The palm joins a robot hand's digits to its wrist and guides their tendons. Datum: heel centre; x toward the fingertips, y palmward, z thumbward (mm).

- Wrist, at x 0: 7.8 spigot, 1.5 high; M3 screws at z ±8; sensor leads through a central 5.5 port.
- Fingers, 10 thick, swing ±30° on 4 mm pins along y at (x, z) = (55, 26), (58.5, 6), (53, −13), (42, −31). A separate back cover, behind y −5.3, holds the pins' other ends; four 2 mm thread-forming screws fasten it.
- Thumb: its block, x 10.3 to 32, turns on a 4 mm sleeve along x at z 34, from x 4 to 35.5, with an M2.5 screw and nut through it.
- 32 PTFE tubes, 1.2 across, arrive from all round the wrist. Six end about 8 behind each finger pin, 2.2 apart; eight end at the thumb.
- A silicone skin covers it.

Each 0.5 mm tendon pulls 60 N continuously, 167 N at peak; the PTFE takes 15 MPa continuously. Payload 7 kg. Room: 70 × 32 × 90. Yearly: 40.

The tubes decide this part. Each needs a smooth curved way that can't straighten under load, so the palm is solid and every tube has its own 1.5 mm channel ending on a shoulder. Bends of 10 mm radius press the tendon on the PTFE with 60 / (10 × 0.5) = 12 MPa, under the limit. Such channels can't be drilled. Resin printing makes them, heel down so that they drain.

Finger slots are 10.6 mm high, with small raised shoulders that touch only the bearings' inner rings. The cover butts against a step, which takes the tendons' pull off its screws. The step has no clearance: with 0.15 mm there the cover would never reach it, as the collars round two of the screws stop the cover after 0.1 mm, and collars and screws would take the pull. The collars' play lets the cover be pressed back on the step while its screws are tightened.

Two lugs hold the thumb's sleeve at both ends, the rear one ending at x 10 and the front one starting at x 32.3. Their holes and those for the finger pins are reamed after printing.

The two M3 nuts go in through a 6.6 mm opening at the heel's centre and slide outward along a slot, so the palm's outside needs no openings for them.

CAD program (CadQuery, mm):

```python
"""Palm. Solid, with a channel for each tube: pushed in at the heel, it slides to its shoulder, and the channel's wall takes the tendon's pull."""

import math
import cadquery as cq

PLATE_Z = 2
PLATE_T = 3
SEAT_PITCH = 2.4
SEAT_LEVEL = (43.5, 46)
SERVO_PITCH = 20.5
CAGE_R = 38.5
SERVO_X = [(k - 1.5) * SERVO_PITCH for k in range(4)]
UPPER_GROOVE = (8.1, 10.3)
BANK_TURNS = (0, 180, 90, 270)  # back, palm side, thumb side, little finger's side
UPPER_LEVEL = CAGE_R + sum(UPPER_GROOVE) / 2  # of the upper tendons, from the forearm's axis
HEEL_AT = (-30, -2.6)
HEEL_TILT = 12
HEEL_SCREW = 8
LEAD_PORT = 5.5
HEEL_PILOT = 8
PALM_ROWS = (  # z, x from, x to, share of the full thickness
    (-44, 38, 47.5, 0.42), (-43, 30, 49, 0.66), (-40.5, 21.5, 50, 0.85), (-36.5, 13, 51, 0.96), (-32, 6.5, 52.5, 1), (-25, -1, 55.5, 1), (-17, -7, 59.5, 1),
    (-6, -10, 63.5, 1), (6, -10, 65.5, 1), (17, -9, 64.5, 1), (25, -4, 62, 1), (30, 11, 59.5, 0.98), (33.5, 28, 57, 0.86), (36, 39, 55, 0.6), (37.3, 46, 53, 0.3))
PALM_THICK, BACK_THICK, FRONT_THICK = 14.5, 13, 9.8  # from the middle plane, at the heel and at the fingers
SKIN_T = 1.2
SLOT_HALF = 5.3
BULKHEAD, GUIDE_PITCH = (-10.5, -7), 2.2
COVER_SCREWS = ((47.5, 15.8), (46.5, -3), (34.5, -20.5), (19, -32))
COVER_EDGE = ((38.5, 60), (38.5, 19.5), (31, 19.5), (31, 8), (13, -12), (13, -60))  # x, z
LEAD_WAY = ((6.5, 0, 0), (36, -8, -5))  # from the heel's middle to the hollow in the cover
NUT_WAY, NUT_SLOT = 6.6, (6, 8.6)  # the heel's two nuts go in through its middle and along a slot
THUMB_Z, LUG_R, LUG_REAR, LUG_FRONT, THUMB_WALL = 34, 5, (5.5, 10), (32.3, 37.5), (20.5, 23.8)
GUIDES = [(k - 2.5) * GUIDE_PITCH for k in range(6)]  # across a finger's root
CHANNEL_D = 1.5
CHANNEL_R = 10
SEAT_FLOOR = 1
CHANNELS = {
    "little knuckle": (((2.5, 0, -22), (9.5, 0.5, -24)), ((1.5, -4.5, -20.5), (12, 2, -21))),
    "ring spread": (((1, -8.5, -6.5), (30.5, 8.5, -3.5)), ((1, -8, -10.5), (7, 1.5, -14.5))),
    "ring knuckle": (((4, 0, -12), (10, 3, -13)), ((3, -5, 1), (16.5, -3.5, 6))),
    "little spread": (((1.5, -5, -7), (14.5, 1, -19.5)), ((1.5, -4.5, -2), (22, -3, -30.5))),
    "ring middle joint": (((11, 3, 1.5), (18.5, 1, -2)), ((0.5, 8.5, 4.5), (15, 1, -7))),
    "index middle joint": (((3, 10, 6), (23, 5, 16.5)), ((3, 10, 3.5), (18.5, 7.5, 12))),
    "middle middle joint": (((2.5, 10, 1.5), (35, 0.5, 6)), ((4.5, 9, -1), (34, 2, 4))),
    "index spread": (((1.5, 11, -5.5), (21, 10.5, 13.5)), ((2, 10.5, -9), (18, 8, 1))),
    "middle knuckle": (((8, -4.5, 11.5), (34, -0.5, 2.5)), ((2.5, -4.5, 17.5), (24.5, -2.5, 8.5))),
    "little middle joint": (((1.5, -9.5, 14.5), (20.5, -1, -24.5)), ((16.5, 11.5, 0.5), (24, 2, -27))),
    "middle spread": (((5, 3, 14.5), (18.5, 2, 13)), ((18.5, -1, 5.5), (31, -0.5, 0.5))),
    "index knuckle": (((2.5, 4.5, 18), (28.5, 1, 15)), ((11, 0.5, 12), (37.5, -2.5, 25))),
    "thumb base": (((8, 7, -10.5), (12, 5, 1)), ((0.5, -2.5, -19.5), (12, -7.5, -9.5))),
    "thumb end joint": (((6.5, 4, -10.5), (15.5, 5, -3)), ((1, -5, -18), (12, -9.5, -3))),
    "thumb spread": (((1.5, -7.5, -17.5), (11.5, -8.5, -11.5)), ((1, 3.5, -20.5), (10, 10, -11))),
    "thumb knuckle": (((2, -8, -14.5), (19, -9.5, 14.5)), ((6, 5, -18), (17, 5.5, -5.5))),
}
LINK_T = 10
GAP = 0.3
LIGAMENT_Z = 4.3
SPREAD_EDGE = 0.2
END_PLAY = 0.1
BLOCK_X = (10.3, 32)
DRUM_X = 11.5
JOINT_DRUM = 5.4
BRIDGE_X = 20.2
BRIDGE_PITCH = 1.5
BRIDGE_EYES = ((("spread", -1), -1, LIGAMENT_Z, 3.2), (("knuckle", 1), 1, -0.5, 4.4), (("end joint", 1), -1, 1.1, 4.4),
               (("end joint", -1), 1, -1.1, 4.4), (("knuckle", -1), -1, 0.5, 4.4), (("spread", 1), 1, -LIGAMENT_Z, 3.2))
THUMB_ROWS = {1: -5.5, -1: -3.3}  # y at which the six tendons that pass the thumb's sleeve leave the palm, by the side on which they pass it
LARGE = (4, 8, 3)  # the thumb's ball bearings, MR84: bore, outside, width
CORD_D = 0.5
EYE_D = 0.8
PILOT_M2 = 1.6
LEAD_IN = 0.3
AXES = list(CHANNELS)
JOINT_ARM, SLEEVE_ARM = (r + CORD_D / 2 for r in (JOINT_DRUM, LARGE[0] / 2))
SPREAD_HOLE = LARGE[0] + 0.03
SHOULDER_Y = LINK_T / 2 + END_PLAY
BASE_SPAN = (LUG_REAR[0] - 1.5, LUG_FRONT[1] - 2)  # from the screw's head to its nut
FINGERS = {  # pivot's x and z, and the spread as drawn
    "index": (55, 26, 7),
    "middle": (58.5, 6, 2),
    "ring": (53, -13, -7),
    "little": (42, -31, -12),
}
AXIS_Z = 57.2
ARM = cq.Location(cq.Plane((0, 0, AXIS_Z), (0, 1, 0), (1, 0, 0)))
HAND = cq.Location((*HEEL_AT, AXIS_Z), (0, 0, 1), 180 - HEEL_TILT)
CAGE_Z = PLATE_Z + PLATE_T
SIDES = (1, -1)


def polar(r, angle):
    return r * math.cos(math.radians(angle)), r * math.sin(math.radians(angle))


def skin_through(sections):
    """A smooth solid through closed sections, each a list of points."""
    wires = []
    for points in sections:
        edge = cq.Edge.makeSpline([cq.Vector(*p) for p in points], periodic=True, parameters=list(range(len(points) + 1)))
        wires.append(cq.Wire.assembleEdges([edge]))
    return cq.Solid.makeLoft(wires)


def rod(start, end, d):
    start = cq.Vector(start)
    way = cq.Vector(end) - start
    return cq.Solid.makeCylinder(d / 2, way.Length, start, way)


def spot(frame, x=0, y=0, z=0):
    return cq.Vector(*(frame * cq.Location((x, y, z))).toTuple()[0])


def bends(points, r):
    """Each inner corner of a way with bends of radius r: its place, how far its bend reaches, and the headings before and after."""
    headings = [(b - a).normalized() for a, b in zip(points, points[1:])]
    return [(p, r * math.tan(u.getAngle(v) / 2), u, v) for p, u, v in zip(points[1:], headings, headings[1:])]


def duct(corners, d, r):
    """A round way for a cord or tube, with bends of radius r."""
    edges = []
    last = corners[0]
    for p, reach, before, after in bends(corners, r):
        start, end = p - before * reach, p + after * reach
        edges.append(cq.Edge.makeLine(last, start))
        edges.append(cq.Edge.makeTangentArc(start, before, end))
        last = end
    edges.append(cq.Edge.makeLine(last, corners[-1]))
    path = cq.Wire.assembleEdges(edges)
    plane = cq.Plane(corners[0], normal=corners[1] - corners[0])
    return cq.Workplane(plane).circle(d / 2).sweep(path, transition="transformed").val()


def meets(point, r, turn):
    """The angle at which a cord from this point meets a drum at the origin, to go round it anticlockwise (1) or clockwise (-1)."""
    return math.degrees(math.atan2(point[1], point[0]) + turn * math.acos(r / math.hypot(*point)))


def guide_holes(bank):
    """Where a bank's four pairs of tendons cross the front plate, along the bank."""
    gathered = (-13, -8, 13, 23)  # the rear cage's pairs meet in two bundles
    return (SERVO_X, SERVO_X, [-x for x in reversed(gathered)], gathered)[bank]


def tube_ways():
    """The corners of all 32 tubes, in the hand: from the front plate, through the heel, to a shoulder at their digit."""
    ways = []
    for k, axis in enumerate(AXES):
        for j, side in enumerate(SIDES):
            plate = spot(HAND.inverse * ARM * tube_seat(k, j))
            ways.append([plate, *[cq.Vector(*p) for p in CHANNELS[axis][j]], *tube_end(axis, side)[:2]])
    return ways


def tube_seat(k, j):
    """Where tendon j of servo k crosses the front plate's inner face."""
    bank, place = divmod(k, 4)
    corner = (UPPER_LEVEL if j else SEAT_LEVEL[bank // 2], guide_holes(bank)[place] + SIDES[j] * SEAT_PITCH / 2, CAGE_Z)
    return cq.Location((0, 0, 0), (0, 0, 1), BANK_TURNS[bank]) * cq.Location(corner)


def palm_form(inset):
    """The palm's outside, or a surface that lies so far under it."""
    low, high = PALM_ROWS[0][0], PALM_ROWS[-1][0]
    sections = []
    for z, x0, x1, share in PALM_ROWS:
        z = z + inset * (low + high - 2 * z) / (high - low)
        middle, half = (x0 + x1) / 2, (x1 - x0) / 2 - inset
        points = []
        for k in range(28):
            c, s = polar(1, 360 * k / 28)
            x = middle + half * math.copysign(abs(c) ** 0.8, c)
            heel = PALM_THICK if s > 0 else BACK_THICK
            thick = heel + (FRONT_THICK - heel) * max(x, 0) / x1 - inset
            points.append((x, share * thick * math.copysign((1 - abs(c) ** 5) ** 0.25, s) * (abs(s) > 1e-6), z))
        sections.append(points)
    return skin_through(sections)


def root(finger):
    """A finger's pivot in the palm, pointing as drawn."""
    x, z, spread = FINGERS[finger]
    return cq.Location((x, 0, z), (0, 1, 0), -spread)


def bridge_eye(kind, side):
    """The side on which a thumb tendon passes the base sleeve, and its eye in the block."""
    return next((passes, (BRIDGE_X + k * BRIDGE_PITCH, y, z)) for k, (tendon, passes, y, z) in enumerate(BRIDGE_EYES) if tendon == (kind, side))


def tube_end(axis, side):
    """A tube's last corner, its shoulder, and where its tendon is clear of the palm. A finger's two flexors pass the spread pin on opposite sides."""
    digit, kind = axis.split(" ", 1)
    if digit != "thumb":
        z = side * GUIDES[{"middle joint": 3, "knuckle": 1, "spread": 5}[kind]]
        eye = root(digit) * cq.Location((BULKHEAD[1], 0, z), (0, 1, 0), 90)
    elif kind == "base":
        eye = cq.Location((DRUM_X, side * JOINT_ARM, THUMB_WALL[1]))
    else:  # aimed at the side of the base sleeve
        passes, (x, _, _) = bridge_eye(kind, side)
        y, z = THUMB_ROWS[passes], THUMB_WALL[1]
        eye = cq.Location((x, y, z), (1, 0, 0), meets((y, z - THUMB_Z), SLEEVE_ARM, passes) + 90 * passes - 90)
    return [spot(eye, 0, 0, depth) for depth in (-6 if digit == "thumb" else -5, -SEAT_FLOOR - 0.2, 0.5)]


def flat(points, y0, y1):
    """A prism through the hand's thickness, on an outline in x and z."""
    return cq.Workplane("XZ", origin=(0, y1, 0)).polyline(points).close().extrude(y1 - y0)


def cover_room():
    """Room for the cover, which butts without a gap against a step in the back of the hand. The step takes the tendons' pull from it."""
    return flat([(90, -60), (90, 60), *COVER_EDGE], -30, -SLOT_HALF)


def palm_core():
    """Palm and cover as one, with a slot for each finger to swing in."""
    edge = [(BULKHEAD[1], 7), (-1, 7), (11, 14), (40, 14)]
    slot = flat(edge + [(x, -z) for x, z in reversed(edge)], -SLOT_HALF, SLOT_HALF).val()
    first, *others = [slot.moved(root(finger)) for finger in FINGERS]
    slots = cq.Workplane(obj=first)
    for other in others:
        slots = slots.union(other)
    for x, z in COVER_SCREWS:
        slots = slots.cut(rod((x, -30, z), (x, 30, z), 4.6))
    lug, nut = LUG_FRONT[1], THUMB_Z - 3.5
    seat = flat([(-30, -60), (0, -60), (0, THUMB_WALL[1]), (lug, THUMB_WALL[1]), (lug, nut), (lug + 3.5, nut), (lug + 3.5, 60), (-30, 60)], -30, 30)
    return cq.Workplane(obj=palm_form(SKIN_T)).cut(seat).cut(slots)


def cover_pilots(play=0):
    """Collars round two of the screws locate the cover."""
    return [cq.Solid.makeCone(2 + play, 2 + play - LEAD_IN, 1 + 2 * play, cq.Vector(x, -SLOT_HALF, z), cq.Vector(0, 1, 0)) for x, z in COVER_SCREWS[::3]]


def pivots():
    """A shoulder for the inner ring of each finger's spread bearing, and the hole for its pin."""
    places = [(x, z) for x, z, _ in FINGERS.values()]
    shoulders = cq.Workplane("XZ", origin=(0, SHOULDER_Y, 0)).pushPoints(places).circle(2.6).extrude(-2 * GAP)
    holes = cq.Workplane("XZ", origin=(0, SHOULDER_Y, 0)).pushPoints(places).circle(SPREAD_HOLE / 2).extrude(-LINK_T)
    for x, z in places:
        holes = holes.union(cq.Solid.makeCone(SPREAD_HOLE / 2 + SPREAD_EDGE, SPREAD_HOLE / 2, SPREAD_EDGE, cq.Vector(x, SHOULDER_Y, z), cq.Vector(0, 1, 0)))
    return shoulders, holes


shoulders, holes = pivots()
channels = [duct([heel + (plate - heel) * ((heel.x + 2) / (heel.x - plate.x)), heel, *rest], CHANNEL_D, CHANNEL_R) for plate, heel, *rest in tube_ways()]
ends = [tube_end(axis, side) for axis in AXES for side in SIDES]
palm = palm_core().cut(cover_room()).union(shoulders).cut(holes)

# Two lugs for the thumb
for x0, x1, foot in ((0, LUG_REAR[1], 9.5), (*LUG_FRONT, 7.5)):
    outline = [(-foot, THUMB_WALL[1] - 1), (foot, THUMB_WALL[1] - 1), (LUG_R - 0.2, THUMB_Z + 1.4), (0.2 - LUG_R, THUMB_Z + 1.4)]
    profile = cq.Sketch().polygon([*outline, outline[0]]).push([(0, THUMB_Z)]).circle(LUG_R).reset().clean()
    palm = palm.union(cq.Workplane("YZ", origin=(x0, 0, 0)).placeSketch(profile).extrude(x1 - x0))
palm = palm.cut(flat([(-1, THUMB_WALL[0]), (0, THUMB_WALL[0]), (LUG_REAR[0], THUMB_Z + LUG_R + 1), (-1, THUMB_Z + LUG_R + 1)], -30, 30))
for s in SIDES:  # bevels beside the screw's head
    bevel = cq.Workplane("XY", origin=(0, 0, THUMB_Z - LUG_R)).polyline([(0, s * 0.5), (3, s * 1.5), (8, s * 8), (0, s * 8)]).close()
    palm = palm.cut(bevel.extrude(2 * LUG_R))

# The sleeve lies in both lugs, and stands proud of the floor under its screw's head
for x, way in ((BLOCK_X[0] - END_PLAY, -1), (BLOCK_X[1] + END_PLAY, 1)):  # shoulders for the inner rings
    palm = palm.union(rod((x, 0, THUMB_Z), (x + way, 0, THUMB_Z), 5.2))
floor = BASE_SPAN[0] + END_PLAY
palm = (
    palm.cut(rod((0, 0, THUMB_Z), (LUG_FRONT[1], 0, THUMB_Z), SPREAD_HOLE))
    .cut(rod((0, 0, THUMB_Z), (floor, 0, THUMB_Z), 5))
    .cut(cq.Solid.makeCone(SPREAD_HOLE / 2 + SPREAD_EDGE, SPREAD_HOLE / 2, SPREAD_EDGE, cq.Vector(floor, 0, THUMB_Z), cq.Vector(1, 0, 0)))
    .cut(cq.Workplane("YZ", origin=(BASE_SPAN[1], 0, THUMB_Z)).polygon(6, 2 * 2.55 / math.cos(math.pi / 6)).extrude(LUG_FRONT[1] - BASE_SPAN[1]))
)

# Heel: the bracket's pilot, the slot for its two nuts and the leads' way to the cover
for tool in (rod((0, 0, 0), (2, 0, 0), HEEL_PILOT), rod((0, 0, 0), (NUT_SLOT[1], 0, 0), NUT_WAY), rod(*LEAD_WAY, LEAD_PORT)):
    palm = palm.cut(tool)
for s in SIDES:
    palm = palm.cut(rod((0, 0, s * HEEL_SCREW), (NUT_SLOT[1] + 2.5, 0, s * HEEL_SCREW), 3.4))
nut_r = 2.85 / math.cos(math.pi / 6)
side_z, tip_z = HEEL_SCREW + nut_r / 2, HEEL_SCREW + nut_r
nut_slot = (
    cq.Workplane("YZ", origin=(NUT_SLOT[0], 0, 0))
    .polyline([(0, tip_z), (-2.85, side_z), (-2.85, -side_z), (0, -tip_z), (2.85, -side_z), (2.85, side_z)])
    .close()
    .extrude(NUT_SLOT[1] - NUT_SLOT[0])
)
palm = palm.cut(nut_slot)
for tool in [*cover_pilots(0.1), *[rod((x, -SLOT_HALF, z), (x, 1, z), PILOT_M2) for x, z in COVER_SCREWS]]:
    palm = palm.cut(tool)
eyes = [rod(shoulder, out, EYE_D) for _, shoulder, out in ends]
palm = cq.Workplane(obj=palm.val().cut(*channels, *eyes).clean())

result = palm
```
